A three-wheeled forklift can lean sideways over the line between its rear wheel and a front wheel. A foot under each rear corner has to catch it early.

- It mounts under a steel floor plate, 20 mm thick, whose underside is 45 mm above the ground. There is one M12 threaded hole at the foot's centre.
- That centre lies 289 mm outside the tipping line.
- Contact must come before 3° of lean, yet the foot must clear joints and ramp edges by 10 mm in normal travel.
- Worst load is 15 kN, on concrete, possibly while sliding.
- It will wear, and must be replaceable from below.
- 300 a year.

Three degrees at 289 mm is 15 mm, and 10 mm must stay free, so the gap has to lie between those. A height of 33 mm leaves 12 mm, which is 2.4° of lean at the foot's centre and about 2.1° at its outer edge.

The foot is a plain disc of S235, 80 mm across, turned from bar. Its lower rim has a 5 mm chamfer so that it rides over joints instead of catching them. The remaining face, less the screw's recess, is about 3,470 mm², so 15 kN averages 4.3 MPa on it when it lies flat. At first contact the leaning foot bears on its outer edge, which will wear in.

One M12 screw holds it, through a 13.5 mm hole. The recess is 22 mm wide and 18 mm deep, which sinks a 12 mm head 6 mm below the face. That much steel can wear away before the head touches the ground, but the foot is due for replacement after 3 mm, when the gap reaches 15 mm. The 15 mm left under the head lets an M12 x 30 screw reach 15 mm into the floor plate.

The part in FreeCAD (millimetres):

```python
"""Anti-tip pad, drawn upside down: z = 0 is the face against the floor plate, and +Z points to the ground."""

import FreeCAD as App
import Part
from FreeCAD import Vector

CLEARANCE = {3: 3.4, 4: 4.5, 5: 5.5, 6: 6.6, 8: 9, 10: 11, 12: 13.5, 16: 17.5, 20: 22}
PAD_D = 80
PAD_H = 33

pad = Part.makeCylinder(PAD_D / 2, PAD_H)
top_edges = [e for e in pad.Edges if e.CenterOfMass.z > PAD_H - 0.01]
pad = pad.makeChamfer(5, top_edges)
pad = pad.cut(Part.makeCylinder(CLEARANCE[12] / 2, PAD_H + 2, Vector(0, 0, -1)))
pad = pad.cut(Part.makeCylinder(22 / 2, 18, Vector(0, 0, PAD_H - 18)))

result = pad
Part.show(result)
```
